In a walking exoskeleton, two parallel bars run crosswise through the back unit's spine and carry a sliding hip block at each end. This is one of those bars.

All distances are from the spine's middle plane.
- The spine holds the bar in 20 H7 bores through two walls, from 50 to 62 mm on each side. In each wall an M6 set screw, 56 mm out, bears on the bar from behind and keeps it from sliding.
- Each hip block has a blind 20 H7 bore. Its inner face is set by hand anywhere from 75 to 141 mm out. At the innermost setting the bore's floor is at 174 mm.
- Worst load: 1,740 N across the bar, acting 157 mm out with the block at its widest.
- The block must slide by hand, greased, and the bar is pushed in from one side through all the walls.
- The patient wears the machine, so mass counts.
- 200 a year.

The load sits 157 − 62 = 95 mm outside the spine's wall, so it bends the bar with 165 N m. A solid 20 mm round then sees 165,000 / 785 = 210 MPa. That is well inside what 7075-T6 stands, and the bar weighs about 0.3 kg where steel would weigh 0.85.

I make it 346 mm long. Each end reaches 173 mm, 1 mm short of the block's floor at the narrowest setting. At the widest, 32 mm still stand in the block.

It is turned to 19.96 mm, which leaves a small sliding clearance in the H7 bores. The ends have 1 mm chamfers, so that the bar finds each bore in turn as it is pushed through. It has no flats, grooves or holes, so nothing weakens it at the spine's wall.

The model, in OpenSCAD:

```openscad
// Width bar, drawn upright: z runs along it, from the spine's middle plane.

$fn = 96;

BAR_D = 20;
BAR_HALF = 173;

// A rod about z, its outer edges chamfered.
module rod(outside, z0, z1, edge) {
    r = outside / 2;
    rotate_extrude()
        polygon([
            [0, z0],
            [r - edge, z0],
            [r, z0 + edge],
            [r, z1 - edge],
            [r - edge, z1],
            [0, z1]
        ]);
}

module width_bar() {
    rod(BAR_D - 0.04, -BAR_HALF, BAR_HALF, 1);
}

width_bar();
```
